- Fixes a ring magnet to a motor spindle, to drive a sealed pump through a closed wall.
- Datum: the wall's outer face, on the axis; z toward the motor.
- Magnet: 36 outside, 16 bore, 5 thick, to run from z 0.9 to 5.9.
- Spindle: 5 mm with a flat 2 mm from its axis, ending at z 5.9; the flat runs up to z 13.9.
- A fixed boss on the wall, 9 mm across, reaches z 4 inside the magnet's bore.
- The housing is 41 mm wide inside. Fixed screw heads come down to z 15.3.
- The magnet is pulled toward the wall with 60 N. Peak torque 0.2 N m, 9,500 rpm.
- Dry side of the pump, outdoors.
- 60,000 a year.

The carrier has to centre the magnet, back it up and turn it. A small moulding in glass-filled nylon does all three, and the flatted bore comes out of the mould finished.

A 2.5 mm plate covers the magnet's back. From it a sleeve of 15.94 mm reaches down through the 16 mm bore and centres the ring. The sleeve is hollow, about 11 mm inside, so it clears the fixed 9 mm boss by 1 mm all round.

The hub is 8 mm long, the full length of the spindle's flat, so the flat carries the torque from spindle to hub, and glue passes it on to the magnet. The 60 N pull tries to draw the hub off the spindle: over 5 x π x 8 = 126 mm² that is 0.5 MPa. Between magnet and plate there are over 800 mm², and the stress is below 0.1 MPa.

The hub ends at z 13.9, 1.4 mm short of the screw heads.

The model, in build123d:

```python
"""Magnet carrier. z = 0 here is the magnet's back, 5.9 mm out from the wall's outer face; z runs toward the motor."""

import math
from build123d import *

PUMP_MAGNET = (36, 16, 5)
CUT = Mode.SUBTRACT
Z = Vector(0, 0, 1)


def tan(degrees):
    return math.tan(math.radians(degrees))


def cos(degrees):
    return math.cos(math.radians(degrees))


def sketch(corners, on=Plane.XY, inset=0):
    """A sketch through corners (x, y) or (x, y, radius), moved inward by inset."""
    points = [Vector(*c[:2]) for c in corners]
    hand = math.copysign(1, sum(a.cross(b).Z for a, b in zip(points, points[1:] + points[:1])))
    turns = []
    for corner, before, here, after in zip(corners, points[-1:] + points[:-1], points, points[1:] + points[:1]):
        into, out = (here - before).normalized(), (after - here).normalized()
        here += Z.cross(into + out) * (hand * inset / (1 + into.dot(out)))
        r = max(corner[2] - inset * math.copysign(1, hand * into.cross(out).Z), 0.2) if len(corner) > 2 and corner[2] else 0
        half = into.get_angle(out) / 2
        turns.append((here - into * r * tan(half), here + (out - into).normalized() * r * (1 / cos(half) - 1), here + out * r * tan(half)) if r else (here,))
    with BuildSketch(on, mode=Mode.PRIVATE) as drawn:
        with BuildLine():
            for turn, following in zip(turns, turns[1:] + turns[:1]):
                if len(turn) == 3:
                    ThreePointArc(*turn)
                if (following[0] - turn[-1]).length > 1e-6:
                    Line(turn[-1], following[0])
        make_face()
    return drawn.sketch


def turned(profile, places=(Pos(),), mode=Mode.ADD):
    """Revolves a profile of (radius, z) or (radius, z, fillet) about the z of each place."""
    body = revolve(sketch(profile, Plane.XZ), Axis.Z, mode=Mode.PRIVATE)
    add([place * body for place in places], mode=mode)


def flatted_bore(start, end):
    """The hole for a 5 mm shaft with its flat."""
    with BuildSketch(Plane.XY.offset(start)) as hole:
        Circle(2.52)
        with Locations((4.02, 0)):
            Rectangle(4, 6, mode=CUT)
    extrude(hole.sketch, end - start, mode=CUT)


hub, thick = PUMP_MAGNET[1] / 2, PUMP_MAGNET[2]
with BuildPart() as carrier:
    turned([(0, 0), (hub - 2.6, 0), (hub - 2.5, -thick), (hub - 0.03, -thick), (hub - 0.03, 0), (PUMP_MAGNET[0] / 2, 0), (PUMP_MAGNET[0] / 2 - 0.05, 2.5), (5.6, 2.5), (5.4, 8), (0, 8)])
    flatted_bore(0, 8)

result = carrier.part
```
